Where a loader's exhaust leaves the rear corner of its hinged hood, a guard has to keep hands off the hot pipe; 40 a year. Take as datum the point where the pipe's axis, which runs straight back, meets the hood's skin: the skin there is swept 40 degrees in plan and leans 6 degrees from vertical, and has a 150 mm hole about that point, while the pipe, 36 mm in diameter and fixed to the chassis, ends 101.5 mm behind it. As the hood swings open the pipe tilts against it, its underside drifting up to about 57 mm off the axis before it is clear, and the guard must not touch it; it also faces rain, vibration and the odd wall.

A length of round tube keeps a passing hand off the pipe without any forming, though a hand pushed into its open mouth can still reach it. I saw it from mild steel tube of 180 mm diameter with a 2 mm wall, thin enough to weld neatly to a sheet hood.

The bore leaves 70 mm around the pipe when the hood is shut, and still 31 mm when the tilted pipe's underside is 57 mm off the axis. The tube also covers the whole 150 mm hole, with at least 13 mm of skin inside the wall.

The rear end is square and lies 106.5 mm behind the datum, so the pipe ends 5 mm inside the mouth. The front end is one mitre that takes up sweep and lean together, about 40 degrees in all. The tube is therefore roughly 30 mm long on its short side and 183 mm on its long side, and meets the skin all round without a gap to fill.

CAD program (CadQuery, mm):

```python
"""Exhaust stub. The origin is the middle of its rear mouth, 106.5 mm behind the datum; z points forward to the skin, x up and y inboard."""

import math
import cadquery as cq

HOOD_HALF = 450
HOOD_LOW = 425
TAIL_CORNER_X, TAIL_SWEEP, TAIL_HALF, TAIL_LEAN = 670, 40, 225, 6
TAIL_X = TAIL_CORNER_X + (HOOD_HALF - TAIL_HALF) * math.tan(math.radians(TAIL_SWEEP))
TUBE_WALL = 2
STUB_Y, STUB_Z, STUB_D, STUB_END = -320, 562, 180, 900


def tand(angle):
    return math.tan(math.radians(angle))


def tail_x(y, z):
    return min(TAIL_X, TAIL_CORNER_X + (HOOD_HALF - abs(y)) * tand(TAIL_SWEEP)) + (z - HOOD_LOW) * tand(TAIL_LEAN)


STUB_L = STUB_END - tail_x(STUB_Y, STUB_Z)
diameter = STUB_D
length = STUB_L
normal = (tand(TAIL_LEAN), tand(TAIL_SWEEP), 1)

beyond_skin = (
    cq.Workplane(cq.Plane(origin=(0, 0, length), xDir=(1, 0, -normal[0]), normal=normal))
    .rect(4 * diameter, 4 * diameter)
    .extrude(2 * diameter)
)

tube = (
    cq.Workplane("XY")
    .circle(diameter / 2)
    .circle(diameter / 2 - TUBE_WALL)
    .extrude(length + diameter)
    .cut(beyond_skin)
)

result = tube
```
